This cover closes one end of a chain hoist's housing and holds the heat sink of its electronics. Datum: centre of the joint face, x outward; sizes in mm.

- Housing: crowned outline, corners at ±100, ±63, crowns at ±105.5 and ±73.5; M5 threads at ±93.5, ±56. Sponge gasket, 1.5 thick, to be squeezed to 1.
- Heat sink: base 145 × 90, outer face at x = 67.8. Eleven fins, 3 thick at a pitch of 13.6, end at x = 73 and need outside air. They are shorter than the base: the middle one reaches z = ±40, the outermost ±36.3. M4 threads at ±20.4, ±34; M3 clearance holes at ±54.4, ±22.5, each in a pocket 7 wide and 2 deep in the outer face, with the fin milled away 13.5 across around it. A soft thermal pad, 1.5 thick, works at 1.2.
- Mains gland: M16 × 1.5 at y = 89.5, z = 0; its socket is 28 across.
- IP54, earthed through bare metal. The fins' tips must be guarded against knocks.
- 4,000 a year, plus 4,000 without a gland for the other end.

At 8,000 a year of nearly the same cover, one die pays. I die-cast it in A380 with 2 mm walls, so that the whole skin also sheds the sink's heat.

The gland's hole is cored from inside and left shut by a 2 mm skin. Only this version is drilled through and tapped, in a floor 6.5 mm thick: four turns of thread. The floor lies at x = 63, in a bay 31 mm high that takes the socket.

The fins pass through slots with 0.4 mm play on each side at the narrowest. Four bumpers end at x = 75, 2 mm beyond the fin tips, and take the knocks. Behind each stands a post tapped M3, which pulls in the ends of the sink.

Metal sets both squeezes: feet 1 mm high at the corner screws, and lands 1.2 mm high at the M4 screws. They also carry the earth. The outside is painted.

CAD program (CadQuery, mm):

```python
"""Control cover. The same casting, drilled through and tapped M16 x 1.5 for the mains gland."""

from math import copysign, radians, tan
import cadquery as cq

DRILL_POINT = 140
PITCHES, CLEAR = {3: 0.5, 4: 0.7, 5: 0.8}, {3: 3.4, 4: 4.5, 5: 5.5}  # coarse threads and their clearance holes
SPONGE_GAP = 1
BODY_SECTION, BODY_CORNER = (100, 63, 105.5, 73.5), 4  # corner y and z, crown y and z
BOSS_DRAFT = 3
CORNER_SCREWS = [(y, z) for y in (-93.5, 93.5) for z in (-56, 56)]
GLAND_M = 16
COVER_FLANGE, COVER_SHOULDER, COVER_LENGTH, COVER_WALL, PIN_DRAFT = 15, 65.5, 75, 2, 7
COVER_ROWS = [(COVER_FLANGE, (95, 60.5, 101, 71.5)), (COVER_SHOULDER, (91.5, 57.5, 96.5, 66.5)), (COVER_LENGTH, (86, 46, 88, 52))]
NOTCH_Y, NOTCH_Z, LEDGE_SLOPE = (84.2, 82.8), (49.5, 45), 24
GROOVE_HALF, GROOVE_Z, FLANGE_BLEND, COVER_BLENDS = 8, (66, 57), 0.8, (0.9, 1)  # blends outside and inside
WINDOW, WINDOW_DEPTH = (71, 37, 71, 41), 4
GLAND_Y, GLAND_X, GLAND_BAY = 89.5, 63, (75.4, 15.5)  # the bay takes a socket 28 across
GLAND_BOSS = 22
SCREW_SEAT, COVER_BOSS = 9.5, 13
COVER_FOOT, SINK_LAND, BAY_FLOOR, GLAND_CORE = 8.5, (16, 6.8, 30), 6.5, 13.2  # a land's length, width and z
GATE_LAND = ((SPONGE_GAP, 5), (-9, 9), (-73.55, -72.5))  # x, y and z of the flat where the gate is trimmed
FIN_PITCH = 13.6
FIN_T = 3
FIN_COUNT = 11
FIN_GAP = 1
FINS = [FIN_PITCH * (k - FIN_COUNT // 2) for k in range(FIN_COUNT)]
BUMPERS, BUMPER_D = [(k * FIN_PITCH, z) for k in (-4, 4) for z in (-22.5, 22.5)], 11.5
SINK_SCREWS = [(k * FIN_PITCH, z) for k in (-1.5, 1.5) for z in (-34, 34)]
SINK_SIZE = (145, 90)
SINK_BASE = 5
SINK_GAP = 1.2
WINDOW_FLOOR = COVER_LENGTH - WINDOW_DEPTH - COVER_WALL
SINK_X = (WINDOW_FLOOR - SINK_GAP - SINK_BASE, WINDOW_FLOOR - SINK_GAP)
BUMPER_POST, POST_POCKET, BUMPER_THREAD = 6, (7, 2), 6  # behind each bumper a tapped post stands in a pocket of the sink, and holds the sink's ends to the gasket
POST_X = SINK_X[1] - POST_POCKET[1]
SLOT_DRAFT = 5
GLAND_THREAD = 8


def axial(centre=(0, 0), x=0):
    """A plane parallel to the joint face, whose normal is +x."""
    return cq.Plane((x, *centre), (0, 1, 0), (1, 0, 0))


def turned(profile, planes):
    """Revolves (radius, height) corners about the normal of each plane. A third number rounds that corner."""
    half = cq.Sketch().polygon([corner[:2] for corner in [*profile, profile[0]]])
    for corner in profile:
        if len(corner) > 2:
            half = half.reset().vertices(cq.selectors.NearestToPointSelector((*corner[:2], 0))).fillet(corner[2])
    solid = cq.Workplane("XZ").placeSketch(half).revolve(360, (0, 0, 0), (0, 1, 0)).solids().val()
    return cq.Workplane(obj=cq.Compound.makeCompound([solid.moved(cq.Location(plane)) for plane in planes]))


def boss(d, start, end, planes, draft=0):
    """A round of diameter d at start, which widens toward end by the draft."""
    return turned([(0, start), (d / 2, start), (d / 2 + abs(end - start) * tan(radians(draft)), end), (0, end)], planes)


def drilled(d, start, end, planes):
    """A blind hole that ends in the drill's point."""
    return turned([(0, start), (d / 2, start), (d / 2, end), (0, end + copysign(d / 2 / tan(radians(DRILL_POINT / 2)), end - start))], planes)


def lofted(rows):
    """Straight-sided walls through (x, outline) rows."""
    return cq.Workplane(obj=cq.Solid.makeLoft([outline.moved(cq.Location(axial(x=x))) for x, outline in rows], True))


def drafted(core, corner, start, end, angle):
    """A prism around the core, larger by the corner radius at start, that widens toward end by the angle."""
    spread = abs(end - start) * tan(radians(angle))
    return lofted([(start, core.offset2D(corner)[0]), (end, core.offset2D(corner + spread)[0])])


def figure(*corners):
    """A polygon."""
    return cq.Wire.makePolygon([cq.Vector(*c) for c in corners], close=True)


def barrel(section, less=0):
    """Four crowned sides from corner y and z and crown y and z; less draws each side in by that much."""
    w, h, crown_w, crown_h = section
    outline = cq.Workplane().moveTo(w, -h)
    for s in (1, -1):
        if crown_w > w:
            outline = outline.threePointArc((s * crown_w, 0), (s * w, s * h))
        else:
            outline = outline.lineTo(s * w, s * h)
        outline = outline.threePointArc((0, s * crown_h), (-s * w, s * h))
    wire = outline.close().val()
    return wire.offset2D(-less, "intersection")[0] if less else wire


def flange_room(less, more=0):
    """Where the centre of a disc of radius 1 may go inside a cover's flange, between the four screw bosses, whose radius is larger by more."""
    islands = [
        cq.Face.makeFromWires(cq.Wire.makeCircle(COVER_BOSS / 2 + more + 1, cq.Vector(*at), cq.Vector(0, 0, 1)))
        for at in CORNER_SCREWS
    ]
    room = cq.Face.makeFromWires(barrel(BODY_SECTION, less + 1)).cut(*islands).clean()
    return room.Faces()[0].outerWire()


def cover_form(less):
    """The solid form of an end cover, or with less = wall the room inside it."""
    flange, far = COVER_FLANGE - less, COVER_LENGTH + 1
    half, bay_y, bay_z = GROOVE_HALF + less, GLAND_BAY[0] - 0.9 * less, GLAND_BAY[1] + less
    bay_x = GLAND_X - BAY_FLOOR * bool(less)
    form = lofted([(x - less * part, barrel(section, less * lean)) for (x, section), part, lean in zip(COVER_ROWS, (1, 0.5, 1), (1, 1, 0.6))])

    for sz in (1, -1):
        for sy in (1, -1):
            form = form.cut(lofted([
                (x, figure(*[(sy * a, sz * b) for a, b in (
                    (y - less, z - less),
                    (y + 30, z - less - (30 + less) * tan(radians(LEDGE_SLOPE))),
                    (y + 30, 80),
                    (y - less, 80),
                )]))
                for x, y, z in zip((flange, far), NOTCH_Y, NOTCH_Z)
            ]))
        form = form.cut(lofted([
            (x, figure(
                (-half - flare, sz * (z - less)),
                (half + flare, sz * (z - less)),
                (half + flare + 2, sz * (z + 14)),
                (-half - flare - 2, sz * (z + 14)),
            ))
            for x, z, flare in zip((flange, far), GROOVE_Z, (0, 0.5))
        ]))
    bay = cq.Workplane().center(bay_y + 20, 0).rect(40 - 4, 2 * bay_z - 4).val()
    form = form.cut(drafted(bay, 2, bay_x, far, 2.4 if less else 1.5))
    corner = 1 + less
    form = form.cut(drafted(barrel(WINDOW, 0.2 - 1.5 * less + corner), corner, COVER_LENGTH - WINDOW_DEPTH - less, far, SLOT_DRAFT))

    if less:
        base = drafted(flange_room(less + 1, 0.6), 1, flange, 0, 2.8)
    else:
        base = drafted(barrel(BODY_SECTION, BODY_CORNER), BODY_CORNER - 0.35, flange, SPONGE_GAP, 1.4)
    form = form.union(base.faces(">X").edges().fillet(FLANGE_BLEND))
    form = form.edges().filter(lambda e: e.Center().x > COVER_FLANGE + 1).fillet(COVER_BLENDS[bool(less)])
    form = form.union(boss(GLAND_BOSS - 1.7 * less, bay_x, flange, [cq.Plane((0, GLAND_Y, 0), (0, -1, 0), (1, 0, 0))], BOSS_DRAFT))
    if not less:
        ledge = form.faces("|X").filter(lambda f: abs(f.Center().x - COVER_FLANGE) < 0.01).val()
        form = form.newObject(ledge.innerWires()[0].Edges()).fillet(FLANGE_BLEND)
    return form


def fin_slots(play):
    """The slots for the heat sink's fins, with play around each fin."""
    w, h, _, crown = WINDOW
    start, end = WINDOW_FLOOR, WINDOW_FLOOR + COVER_WALL + 0.2
    half, spread = FIN_T / 2 + play, (end - start) * tan(radians(PIN_DRAFT))
    slot = (
        cq.Workplane("XY", origin=(0, 0, -SINK_SIZE[1] / 2))
        .polyline([(start, -half), (end, -half - spread), (end, half + spread), (start, half)])
        .close()
        .extrude(SINK_SIZE[1])
        .solids()
        .val()
    )
    slots = cq.Workplane(obj=cq.Compound.makeCompound([slot.moved(cq.Location((0, y, 0))) for y in FINS]))
    # the slots end along the window's crowned sides
    r = (w**2 + (crown - h) ** 2) / (2 * (crown - h))
    for side in (1, -1):
        slots = slots.intersect(boss(2 * (r - FIN_GAP + play), start, end, [axial((0, side * (crown - r)))], PIN_DRAFT))
    return slots.cut(boss(BUMPER_D + 2 * (FIN_GAP - play), start, end, [axial(at) for at in BUMPERS], -PIN_DRAFT))


def cover_outside():
    """The form with its screw seats, the slots for the heat sink's fins, and four bumpers that guard them."""
    r, face = BUMPER_D / 2 - 0.25, COVER_LENGTH - WINDOW_DEPTH
    x, y, z = GATE_LAND
    gate = cq.Workplane().box(x[1] - x[0], y[1] - y[0], z[1] - z[0], centered=False).translate((x[0], y[0], z[0]))
    seats = turned([(0, SCREW_SEAT), (4.7, SCREW_SEAT), (5.1, COVER_FLANGE), (0, COVER_FLANGE)], [axial(at) for at in CORNER_SCREWS])
    bumpers = turned(
        [(0, WINDOW_FLOOR), (r + 0.85, WINDOW_FLOOR), (r + 0.7, face), (r + 0.15, face, 0.55), (r, COVER_LENGTH, 0.8), (0, COVER_LENGTH)],
        [axial(at) for at in BUMPERS],
    )
    return (
        cover_form(0)
        .union(gate)
        .cut(seats)
        .cut(fin_slots(0.4))
        .union(bumpers)
        .cut(boss(CLEAR[4], WINDOW_FLOOR, COVER_LENGTH, [axial(at) for at in SINK_SCREWS], PIN_DRAFT))
    )


def cover_inside():
    start, end = GLAND_X - COVER_WALL, GLAND_X - BAY_FLOOR
    core = turned(
        [(0, start), (GLAND_CORE / 2, start, FLANGE_BLEND), (GLAND_CORE / 2 + (start - end) * tan(radians(SLOT_DRAFT)), end), (0, end)],
        [axial((GLAND_Y, 0))],
    )
    return (
        cover_form(COVER_WALL)
        .union(boss(CLEAR[5], SCREW_SEAT, 0, [axial(at) for at in CORNER_SCREWS], BOSS_DRAFT))
        .union(core)
    )


def cover_stops():
    """Feet on the housing, and lands and posts on the heat sink: they set the gaskets' squeeze, and carry the screws' force, heat and earth."""
    corners = [axial(at) for at in CORNER_SCREWS]
    stops = boss(COVER_FOOT, 0, SPONGE_GAP, corners, 10).cut(boss(CLEAR[5], SCREW_SEAT, 0, corners, BOSS_DRAFT))
    length, width, z = SINK_LAND
    spread = SINK_GAP * tan(radians(10))
    land = lofted([
        (SINK_X[1], cq.Workplane().slot2D(length, width, 90).val()),
        (WINDOW_FLOOR, cq.Workplane().slot2D(length + 2 * spread, width + 2 * spread, 90).val()),
    ])
    for y, side in SINK_SCREWS:
        stops = stops.union(land.translate((0, y, copysign(z, side))))
    return (
        stops
        .cut(boss(CLEAR[4], WINDOW_FLOOR, SINK_X[1], [axial(at) for at in SINK_SCREWS], 10))
        .union(boss(BUMPER_POST, POST_X, WINDOW_FLOOR, [axial(at) for at in BUMPERS], SLOT_DRAFT))
    )


def make_end_cover():
    """Die-cast along x; its whole skin gives off the heat of the sink behind it."""
    posts = [axial(at) for at in BUMPERS]
    return (
        cover_outside()
        .cut(cover_inside())
        .union(cover_stops())
        .cut(boss(3, POST_X, POST_X + BUMPER_THREAD, posts))
        .cut(drilled(3 - PITCHES[3], POST_X, POST_X + BUMPER_THREAD + 2 * PITCHES[3], posts))
    )


cover = make_end_cover().cut(boss(GLAND_M, GLAND_X - GLAND_THREAD - 1, GLAND_X, [axial((GLAND_Y, 0))]))

result = cover
```
